This is the stationary ring of a radial roller bearing. It sits in a 110 mm H7 housing bore against a shoulder of 100 mm inside diameter with a fillet of up to 2 mm, and is 27 mm wide to suit the housing. Inside it run thirteen crowned rollers, 16 mm in diameter and 19 mm long with 0.6 mm corners, on an inner raceway of 64.96 mm; the radial clearance is 0.04 mm on diameter. The rollers move with the shaft by up to 0.8 mm each way from mid-width and must stay fully supported. They are also withdrawn and put back from either side, sagging by up to 0.5 mm. One roller can press with 43 kN at a static peak, in oil at up to 100 °C. We need 20,000 a year.

The raceway follows from the row: 64.96 + 2 × 16 + 0.04 = 97 mm, which leaves a 6.5 mm wall backed by the housing. It has no ribs, so the rollers can slide through. Each end has a 20 degree taper, 3.5 mm long, that opens the ring by 1.27 mm a side, more than twice the sag. Between the tapers 20 mm stays cylindrical. The rollers' faces are about 18 mm without their corners, so they can move 1 mm each way. The taper's mouth is 99.5 mm, inside the shoulder's 100 mm. Rounded 2.3 mm corners clear the housing fillet.

The contact load calls for 100Cr6 hardened right through to 62 HRC. I turn the ring from annealed bearing tube and finish the tapers and corners while it is soft. After hardening, the faces, outside and raceway are ground, because the quench moves them.

The model, in CadQuery:

```python
"""Outer ring."""

from math import radians, tan
import cadquery as cq

OUTSIDE = 110  # ISO 15, for an H7 or J7 housing
WIDTH = 27
OUTSIDE_CORNER = 2.3  # rounded chamfer, ISO 582; clears a housing fillet of 2
OUTSIDE_CORNER_R = 4
OUTER_RACE = 97
LEAD_IN = 3.5  # taper that gathers the rollers, on both sides
LEAD_IN_ANGLE = 20  # flat enough for hanging rollers to slide in

race, seat, face = OUTER_RACE / 2, OUTSIDE / 2, WIDTH / 2
mouth = race + LEAD_IN * tan(radians(LEAD_IN_ANGLE))

ring = (
    cq.Workplane("XZ")
    .moveTo(race, face - LEAD_IN)
    .lineTo(mouth, face)
    .lineTo(seat - OUTSIDE_CORNER, face)
    .radiusArc((seat, face - OUTSIDE_CORNER), OUTSIDE_CORNER_R)
    # the lower half has no rib either
    .lineTo(seat, -face + OUTSIDE_CORNER)
    .radiusArc((seat - OUTSIDE_CORNER, -face), OUTSIDE_CORNER_R)
    .lineTo(mouth, -face)
    .lineTo(race, -face + LEAD_IN)
    .close()
    .revolve(360, (0, 0, 0), (0, 1, 0))
)

result = ring
```
